The cables of a robot enter its iron base through an opening 276 mm wide and 230 mm high. This part closes the opening and carries two size 24 B bulkhead connectors of about 0.65 kg each. Each connector needs a cut-out of 36 × 112 mm and four M4 screws on 32 × 130 mm, and stands upright.

Four M6 threads surround the opening, at ±153 mm across and ±129 mm up from its centre. Round steel spacers, 12 mm in diameter, go over the screws between the part's face and the base. The connectors reach 16 mm behind the face they sit on, and from there the cables need at least 50 mm to turn before they reach the base's face. The part must have its own earth connection by an M6 screw. Weld spatter and dust fall on it; the connectors seal themselves. Yearly need: 300.

The cables ask for depth and the connectors for a flat face, which makes this a shallow tray. It is laser cut from 2 mm DC01 and folded on four sides. At 300 a year that needs no tooling.

The face is 340 × 292 mm, 17 mm beyond the screws each way, and the walls are 72 mm deep, so 56 mm stays free behind the connectors. The spacers are 70 mm long and take the pull of the screws, which would otherwise dish the sheet. The connectors sit 105 mm either side of the middle and 36 mm below it. That leaves the upper part free for the earth screw's hole, 60 mm above the middle. The tray is painted, and paint under the earth lug would insulate it. A circle of 20 mm round this hole is therefore masked on the inside before painting, so that the lug's ring, 10 mm wide, sits on bare steel. What stays bare round the lug would rust, so it is greased once the earth screw is tight.

The bends have an inside radius of one sheet thickness. The walls stop short of each other at the corners, with a gap of about 3 mm. That keeps most spatter off the cables, but small drops and dust can pass through the gaps, and the tray isn't watertight.

CAD program (OpenSCAD, mm):

```openscad
// Connector cover. The origin is the middle of the outer face; y points down, and z towards the base.

$fn = 96;

M4_CLEARANCE = 4.5;
M6_CLEARANCE = 6.6;
BOX_SCREWS = [306, 258];
COVER_EARTH_AT = [0, -60];  // a circle of 20 round it is masked on the inside before painting
SHEET = 2;  // bent at an inside radius of one thickness
CONNECTOR_COVER = [340, 292, 72];
// size 24 B bulkhead housing
CONNECTOR_X = 105;
CONNECTOR_Z = -36;
CONNECTOR_CUTOUT = [36, 112];
CONNECTOR_SCREWS = [32, 130];
CUTOUT_RADIUS = 2;
CONNECTOR_POINTS = [[-CONNECTOR_X, -CONNECTOR_Z], [CONNECTOR_X, -CONNECTOR_Z]];
eps = 0.01;

function corners_of(size) =
    [for (s = [[1, 1], [-1, 1], [-1, -1], [1, -1]]) [s.x * size.x / 2, s.y * size.y / 2]];

module centred(size, radius) {
    offset(r = radius)
        square([size.x - 2 * radius, size.y - 2 * radius], center = true);
}

module pierce(points, diameter) {
    for (p = points)
        translate(p) circle(d = diameter);
}

// A flange bent up at a radius of one thickness; the origin is its outer corner, and x points inward.
module wall(length, height, t) {
    step = 360 / $fn;
    rotate([90, 0, 0])
        linear_extrude(height = length, center = true)
            polygon(concat(
                [for (a = [270:-step:180]) [2 * t + 2 * t * cos(a), 2 * t + 2 * t * sin(a)]],
                [[0, height], [t, height]],
                [for (a = [180:step:270]) [2 * t + t * cos(a), 2 * t + t * sin(a)]],
                [[2 * t + eps, t], [2 * t + eps, 0]]
            ));
}

// The four walls of the lid.
module walls(length, width, depth) {
    inner = [length - 4 * SHEET, width - 4 * SHEET];
    for (w = [[-length / 2, 0, 0, inner.y],
              [length / 2, 0, 180, inner.y],
              [0, -width / 2, 90, inner.x],
              [0, width / 2, 270, inner.x]])
        translate([w[0], w[1], 0])
            rotate(w[2])
                wall(w[3], depth, SHEET);
}

module lid() {
    linear_extrude(height = SHEET)
        difference() {
            square([CONNECTOR_COVER.x - 4 * SHEET, CONNECTOR_COVER.y - 4 * SHEET], center = true);
            pierce(concat(corners_of(BOX_SCREWS), [COVER_EARTH_AT]), M6_CLEARANCE);
            for (at = CONNECTOR_POINTS)
                translate(at) {
                    pierce(corners_of(CONNECTOR_SCREWS), M4_CLEARANCE);
                    centred(CONNECTOR_CUTOUT, CUTOUT_RADIUS);
                }
        }
}

union() {
    lid();
    walls(CONNECTOR_COVER.x, CONNECTOR_COVER.y, CONNECTOR_COVER.z);
}
```
